Design the outer end closure for the reflector of a quartz heater that hangs over an enrober's belt. It keeps fingers from the glowing tube.
- Reflector: 1.5 mm aluminium. Inside it is 58.5 mm wide for the first 23 mm below its roof, then widens evenly to 98 mm at its mouth, 68 mm below the roof. Its roof is flat inside over 55.5 mm.
- Four M3 screws come down through the roof, 26 mm apart across and 14 mm along, centred 16 mm from the reflector's end. They hold the reflector to its arm and need their thread in this part.
- A wire guard closes the mouth. Two M3 screws, 74 mm apart and 59 mm below the roof, pass through this part into it.
- Two silicone grommets for 8 mm holes in 2 mm sheet sit 22 mm apart, 12 mm below the roof.
- The housing may reach 150 °C.
- Two per machine, 80 a year.

Besides closing the end, this part has to hold four threads. M3 in the reflector's own 1.5 mm aluminium would get three turns in soft metal. I use 2 mm stainless 304, which gives four turns in steel and suits the grommets.

The plate is laser cut to the reflector's inner outline, about 0.3 mm smaller on each side. It slips in, ends flush with the reflector, and leaves no gap for a finger.

At the top a flange is folded back 30 mm under the roof. It is 54 mm wide and so lies on the flat part, clear of the rounded folds. The arm's screws clamp the aluminium against it, which also stiffens the reflector's end.

The flange is tapped after folding. The nearest holes are centred 9 mm from the plate's outer face, clear of the bend.

Near the mouth, two 3.4 mm holes pass the guard's screws. The two 8 mm holes take the grommets.

The part in CadQuery (millimetres):

```python
"""Heater cap. Closes the reflector's end; the arm's four screws (STRAP_HOLES) go through the roof into its flange.

y = 0 is the arm's axis, 11 mm above the roof's underside; z runs from the cap's outer face into the reflector.
"""

import cadquery as cq

SHEET = 2
THIN = 1.5
CLEAR = {3: 3.4, 4: 4.5, 5: 5.5, 6: 6.6, 8: 9, 10: 11}
LAMP_BAR = 15
ROOF_Y = -LAMP_BAR / 2 - SHEET  # the reflector's back, from the arm's axis
REFLECTOR_SIDE = [(30, ROOF_Y - THIN / 2), (30, -34), (50, -79)]
STRAP_W, STRAP_HOLES = 30, [(x, z) for z in (-7, 7) for x in (-13, 13)]
STRAP_Z = STRAP_W / 2 + 1
CAP_HOLES = [(-11, -23), (11, -23)]
GRILLE_SCREWS = [(-37, -70), (37, -70)]

d = 8

top, half = ROOF_Y - THIN, REFLECTOR_SIDE[0][0] - 3
knee, mouth = [(x - 1.1, y) for x, y in REFLECTOR_SIDE[1:]]
bend = top - 2 * SHEET  # where the flat ends and the flange's bend begins

side = [(knee[0], bend), knee, mouth]
plate = (
    cq.Workplane("XY")
    .polyline([(-x, y) for x, y in side[::-1]] + side)
    .close()
    .extrude(SHEET)
    .edges("|Z")
    .edges("<Y")
    .fillet(1)
)

# the inner radius is one thickness
flange = (
    cq.Workplane("YZ")
    .moveTo(bend - SHEET, 0)
    .lineTo(bend, 0)
    .tangentArcPoint((top, 2 * SHEET), relative=False)
    .lineTo(top, STRAP_W)
    .lineTo(top - SHEET, STRAP_W)
    .lineTo(top - SHEET, 2 * SHEET)
    .tangentArcPoint((bend, SHEET), relative=False)
    .lineTo(bend - SHEET, SHEET)
    .close()
    .extrude(half, both=True)
)

cap_holes = cq.Workplane("XY").pushPoints(CAP_HOLES).circle(d / 2).extrude(SHEET)
grille_holes = cq.Workplane("XY").pushPoints(GRILLE_SCREWS).circle(CLEAR[3] / 2).extrude(SHEET)
strap_holes = (
    cq.Workplane("XZ", origin=(0, top, STRAP_Z))
    .pushPoints(STRAP_HOLES)
    .circle(3 / 2)
    .extrude(SHEET)
)

cap = plate.union(flange).cut(cap_holes).cut(grille_holes).cut(strap_holes)

result = cap
```
